At the tool end of a robot arm a status light shows the operator what the arm is doing. An LED strip, 2.7 mm wide, is stuck round a Ø80 land, and its face lies at Ø82.8. It runs 155° each way and leaves a gap on the camera's side. Your part goes in front of it, all the way round, and spreads its light.

It sits in a slot 3 mm high between two aluminium parts, Ø88 above and Ø87 below, which are screwed together metal to metal and must not be held apart. Sealant goes into the faces (IP54). Hands guide the arm here, so nothing should stand out past the Ø88. One per arm, 1,000 a year.

It has to pass light and stand knocks from hands, so I choose a pale polycarbonate, injection moulded in a simple tool.

The shape is a plain ring. Its height is 2.9 mm in the 3 mm slot, so the aluminium parts meet each other and never clamp the plastic. The inside is Ø83.4, 0.3 mm clear of the strip's face all round. A bore of Ø83 would be too small to slide over the strip every time: a moulded bore of this size can come out 0.2 mm small, and a strip 0.1 mm too thick adds 0.2 mm to its diameter, so the two would then overlap by 0.2 mm and the ring would scrape the strip. Ø83.4 leaves even that pair 0.1 mm clear all round. The ring is centred by eye while the sealant is wet, so that it stays inside the Ø88. The outside is Ø87.4, which lies 0.3 mm back from the larger neighbour and stands 0.2 mm over the smaller one.

That leaves a wall of 2 mm to spread the light of the single LEDs. The ring is closed all round, also where the strip has its gap, because it fills the slot there too.

CAD program (build123d, mm):

```python
"""Light ring. It spreads the light of the LED strip behind it."""

from build123d import *

drum_r = 44
drum_end = -99
light_ring, land_r = 3, 40
strip_thickness = 1.4
strip_play = 0.3  # all round; a small bore and a thick strip can take 0.2 of it
tool_face = drum_end - light_ring


def half(*corners):
    """A half section to revolve about z. A corner is (r, z), or (r, z, size) with a chamfer, or with a radius if negative."""
    with BuildSketch(Plane.XZ) as sketch:
        Polygon(*[c[:2] for c in corners], align=None)
        for r, z, size in [c for c in corners if len(c) == 3]:
            corner = sketch.vertices().sort_by_distance((r, z, 0))[0]
            if size > 0:
                chamfer(corner, size)
            else:
                fillet(corner, -size)
    return sketch.sketch


def ring(inner, outer, low, high):
    return half((inner, low), (outer, low), (outer, high), (inner, high))


with BuildPart() as lamp:
    revolve(ring(land_r + strip_thickness + strip_play, drum_r - 0.3, tool_face, drum_end - 0.1), Axis.Z)

result = lamp.part
```
